Design the fixed axle for a track wheel that is held on both sides. Measure from the side wall's outer face, outward positive.

- The wall is 4 mm thick and has a 28.4 mm hole. The axle goes in from the inside, after the wheel is in place.
- The wheel's two 6204 bearings (bore 20) fill 63 to 77 and 93 to 107 mm. Loose spacers, 28 mm across, fill 77 to 93 and 107 to 131.
- At 131 mm stands the inner face of a 4 mm steel flange with a 12.5 mm hole. An M12 x 25 socket screw on a 2.5 mm washer comes in through it.

Wall and flange belong to a welded frame, so their distance varies a little. The wheel can put 2 kN across the axle at 85 mm when the machine drops off a stump. Wet, muddy work. Four a machine, 1,200 a year.

A varying weld gap means that the axle can't be shouldered against both supports. I let it float in the wall and pull it to the flange. Its 28 mm part starts at -5 mm, passes through the wall's hole with 0.4 mm of play, and ends in a shoulder at 63 for the first bearing. From there a 19.98 mm seat runs to 130.7. It stops 0.3 mm short of the flange, so the screw clamps the bearings and spacers, not the axle's end.

The M12 thread is 24 mm deep, and the screw uses about 18.

The axle has to be held while that screw is turned. Its inner end is only 1 mm proud of the wall, and a plain disc there would give no grip: a stiff or rusted thread would spin the axle in the bearings. So a slot 6 mm wide and 3 mm deep runs across that end, to be held with a flat bar from the inside. The bar must be no wider than 27 mm, or its corners catch on the wall and keep it off the slot's floor. That floor lies at -2 mm, so the last 2 mm of the wall's hole still has a full round to bear on.

Taken as a beam on two supports 135 mm apart, 2 kN gives 62 N m, or 79 MPa in the 20 mm section. C45 carries that easily. All diameters share one axis, so it is turned from bar and tapped in the same set-up. The slot is milled after that, then the piece is zinc plated.

CAD program (FreeCAD, mm):

```python
"""Wheel axle. z = 0 is the wall's outer face. It goes in through the wall and stays in that hole as its pilot; the bolt draws it to the beam's flange, so the welded gap may vary."""

import FreeCAD as App
import Part
from FreeCAD import Vector
from math import atan2, cos, degrees, pi, radians, sin


def polar(centre, radius, angle):
    return centre[0] + radius * cos(radians(angle)), centre[1] + radius * sin(radians(angle))


WALL_Y = 305
WALL_T = 4
INSIDE_Y = WALL_Y - WALL_T
TRACK_Y = 390
WHEEL_HUB_L = 44
WHEEL_BEARING = (20, 47, 14)
AXLE_D = WHEEL_BEARING[0] - 0.02
BEAM_Y = 440
BEAM_INSIDE_Y = BEAM_Y - WALL_T
AXLE_SHOULDER = 28
AXLE_TAP = 24
AXLE_SLOT = (6, 3)  # wide and deep, across the inner end: a flat bar holds the axle there while the bolt is turned
AXLE_STEP = TRACK_Y - WHEEL_HUB_L / 2 - WALL_Y
AXLE_L = BEAM_INSIDE_Y - WALL_Y - 0.3
LUG_OUT = 13
TENSION_Y = (WALL_Y + LUG_OUT, BEAM_Y + LUG_OUT)  # two screws across the idler's axle; this axle shares that one's inner end
IDLER_AXLE_ENDS = (INSIDE_Y - 1, TENSION_Y[1] + 11)
TAP_DRILL = {3: 2.5, 4: 3.3, 5: 4.2, 6: 5, 8: 6.8, 10: 8.5, 12: 10.2}
PITCH = {3: 0.5, 4: 0.7, 5: 0.8, 6: 1, 8: 1.25, 10: 1.5, 12: 1.75}


def turn_at(a, b, c):
    """How far the way a, b, c turns left at b, in radians."""
    return (atan2(c[1] - b[1], c[0] - b[0]) - atan2(b[1] - a[1], b[0] - a[0]) + pi) % (2 * pi) - pi


def half_section(corners, edge=0.5):
    """The half section of a turned piece from corners (diameter, z), running anticlockwise. Outer corners are chamfered by edge, or by a third value."""
    flat = [(c[0] / 2, c[1]) for c in corners]
    points = []
    for a, b, c, given in zip([flat[-1], *flat], flat, [*flat[1:], flat[0]], corners):
        size = given[2] if len(given) > 2 else edge if b[0] and turn_at(a, b, c) > 1.4 else 0
        points += [polar(b, size, degrees(atan2(p[1] - b[1], p[0] - b[0]))) for p in (a, c)] if size else [b]
    return Part.Face(Part.makePolygon([Vector(x, 0, z) for x, z in [*points, points[0]]]))


def tapped(size, depth, face, way):
    """Corners of a blind tapped hole in an end face, from its point to its mouth; way is the direction in which it is drilled."""
    core, bottom = TAP_DRILL[size], face + way * (depth + 3 * PITCH[size])
    return [(0, bottom + way * 0.3 * core), (core, bottom), (core, face + way * depth, 0), (size, face + way * depth), (size, face)]


start = IDLER_AXLE_ENDS[0] - WALL_Y
section = half_section([(0, start), (AXLE_SHOULDER, start), (AXLE_SHOULDER, AXLE_STEP), (AXLE_D, AXLE_STEP), (AXLE_D, AXLE_L), *tapped(12, AXLE_TAP, AXLE_L, -1)[::-1]])
axle = section.revolve(Vector(0, 0, 0), Vector(0, 0, 1), 360)
slot = Part.makeBox(2 * AXLE_SHOULDER, *AXLE_SLOT, Vector(-AXLE_SHOULDER, -AXLE_SLOT[0] / 2, start))
axle = axle.cut(slot)

result = axle
Part.show(result)
```
